- Seals a flask neck and carries a liquid port and an air port through it. Datum: the neck's rim, on its axis, up being outward.
- Neck: bore 30, rim 42 across.
- The screw ring that presses it down turns round it: ceiling at +3, opening 33 across, groove 42.4 across. Below the groove a bead, 41 across, ends at +1.0 and widens to the groove by +1.5. The ring must lift this part by that bead.
- Liquid, on the axis: a TPE tube 11 × 6 comes up from the flask and ends at +2. A TPE line 6.35 × 3.2 starts at +33, butted to this part; a TPE sleeve, 9.2 across, is then moulded over both from +25 up, and holds them together.
- Air: a TPE tube 6.35 × 3.2, 10 off the axis, starts at -3 and runs out upward.
- Clamp force 150 N, pressure 0.35 bar, 15 N pull on either outer tube.
- Gamma, 4 to 40 °C; 20,000 a year.

One soft piece can be gasket and manifold at once, so I mould it in TPE straight round the two TPE tubes, which bond to it: the large one 5 deep, the air tube 12.

A round lip, 0.6 high on a 38 circle, meets the rim under a 3 thick flange. Flattening it squeezes the 3.6 joint by 17%. The flange is 42.0 across, 0.2 a side free in the groove, and narrows to 40.6 below so that it clears the bead yet catches on it.

The plug, 29.6 across and 3 deep, centres in the bore. It is solid but for the ports and one pocket, which makes the middle 6 thick against pressure. Inside, the 6 bore funnels to 3.2 over 4 mm, without a step for liquid to sit on. The stem flares at its root and ends at 6.35 to match the line; 15 N there gives 0.6 MPa. The raised oval, 32 × 14, passes the ring's opening, and the blind pocket cores out its thick end.

The model, in FreeCAD:

```python
"""Port insert."""

import math
import FreeCAD as App
import Part
from FreeCAD import Vector

DRAFT = math.tan(math.radians(1))
PLAY = 0.2
BEAD_R = 20.5
GROOVE_R = 21.2
TUBE_R, BORE_R, BEND_R, BEND_BORE_R = 6.35 / 2, 3.2 / 2, 5.5, 3
RIDGE_A, RIDGE_B, RIDGE_TOP, RIDGE_LEAN, RIDGE_ROUND = 16, 7, 8, 0.5, 2
FLARE_R, FLARE_Z, FLARE_TOP, FLARE_BLEND, STEM_TOP = 5.5, 6, 13, 10, 33
STEM_BEADS, STEM_BEAD_R, STEM_BEAD_H = (18, 21.5), 0.8, 0.2
VENT_X, BOSS_R, BOSS_TOP_R, BOSS_TOP = 10, 5.7, 4.8, 9
FLANGE_R, FLANGE_T, WAIST_R, WAIST_TOP, FLANGE_STEP = GROOVE_R - PLAY, 3, BEAD_R - PLAY, 1.1, 1.6  # its edge steps out over the ring's bead
LIP_X, LIP_R, LIP_H = 19, 0.9, 0.6  # round lip that the ring presses flat on the rim of a GL45 neck
PLUG_R, PLUG_H, PLUG_LEAD = 14.8, 3, 0.4  # solid: it centres in the neck's 30 bore, and stiffens the insert against pressure
BEND_TOP, FUNNEL_TOP = 2, 6  # the insert is moulded round the inner bend's end and round the vent tube
POCKET_X, POCKET_R, POCKET_TOP_R, POCKET_TOP = -10, 3, 2.2, 4  # cores out the ridge


def revolved(*points):
    """The section through these (r, z), revolved about Z. A third number rounds that corner."""
    corners = [Vector(p[0], 0, p[1]) for p in points]
    edges = []
    start = corners[0]
    for i in range(1, len(points)):
        corner = corners[i]
        if len(points[i]) == 3:
            radius = points[i][2]
            back = (corners[i - 1] - corner).normalize()
            ahead = (corners[(i + 1) % len(corners)] - corner).normalize()
            half = back.getAngle(ahead) / 2
            length = radius / math.tan(half)
            middle = corner + (back + ahead).normalize() * (radius / math.sin(half) - radius)
            edges.append(Part.LineSegment(start, corner + back * length))
            start = corner + ahead * length
            edges.append(Part.Arc(corner + back * length, middle, start))
        else:
            edges.append(Part.LineSegment(start, corner))
            start = corner
    edges.append(Part.LineSegment(start, corners[0]))
    section = Part.Face(Part.Wire([e.toShape() for e in edges]))
    return section.revolve(Vector(0, 0, 0), Vector(0, 0, 1), 360)


def edges_at(shape, z):
    """The shape's edges centred at this height."""
    return [e for e in shape.Edges if abs(e.CenterOfMass.z - z) < 1e-4]


def ellipse(a, b, z):
    return Part.Wire([Part.Ellipse(Vector(0, 0, z), a, b).toShape()])


def stem_r(z):
    return TUBE_R + (STEM_TOP - z) * DRAFT


# Flange, plug and sealing lip
flange = revolved((0, -PLUG_H), (PLUG_R - PLUG_LEAD, -PLUG_H, 0.5), (PLUG_R, 0), (WAIST_R, 0), (WAIST_R, WAIST_TOP),
                  (FLANGE_R, FLANGE_STEP), (FLANGE_R, FLANGE_T, 0.5), (0, FLANGE_T))
lip = Part.makeTorus(LIP_X, LIP_R, Vector(0, 0, LIP_R - LIP_H))

# Raised centre
ridge = Part.makeLoft([ellipse(RIDGE_A, RIDGE_B, FLANGE_T),
                       ellipse(RIDGE_A - RIDGE_LEAN, RIDGE_B - RIDGE_LEAN, RIDGE_TOP)], True)
ridge = ridge.makeFillet(RIDGE_ROUND, edges_at(ridge, RIDGE_TOP))

# Flared and beaded stem, and the vent's boss
stem = revolved((0, FLARE_Z), (FLARE_R, FLARE_Z), (stem_r(FLARE_TOP), FLARE_TOP, FLARE_BLEND), (TUBE_R, STEM_TOP), (0, STEM_TOP))
beads = [Part.makeTorus(stem_r(z) + STEM_BEAD_H - STEM_BEAD_R, STEM_BEAD_R, Vector(0, 0, z), Vector(0, 0, 1), -180, 180)
         for z in STEM_BEADS]
boss = Part.makeCone(BOSS_R, BOSS_TOP_R, BOSS_TOP - FLANGE_T, Vector(VENT_X, 0, FLANGE_T))
boss = boss.makeFillet(0.6, edges_at(boss, BOSS_TOP))

body = flange.multiFuse([lip, ridge, stem, boss] + beads)

# The inner bend's end with the liquid's way on from it, the vent tube's room, and the pocket
way = revolved((0, -PLUG_H), (BEND_R, -PLUG_H), (BEND_R, BEND_TOP), (BEND_BORE_R, BEND_TOP), (BORE_R, FUNNEL_TOP),
               (BORE_R, STEM_TOP), (0, STEM_TOP))
vent = Part.makeCylinder(TUBE_R, PLUG_H + BOSS_TOP, Vector(VENT_X, 0, -PLUG_H))
pocket = Part.makeCone(POCKET_R, POCKET_TOP_R, PLUG_H + POCKET_TOP, Vector(POCKET_X, 0, -PLUG_H))

result = body.cut(way).cut(vent).cut(pocket)
Part.show(result)
```
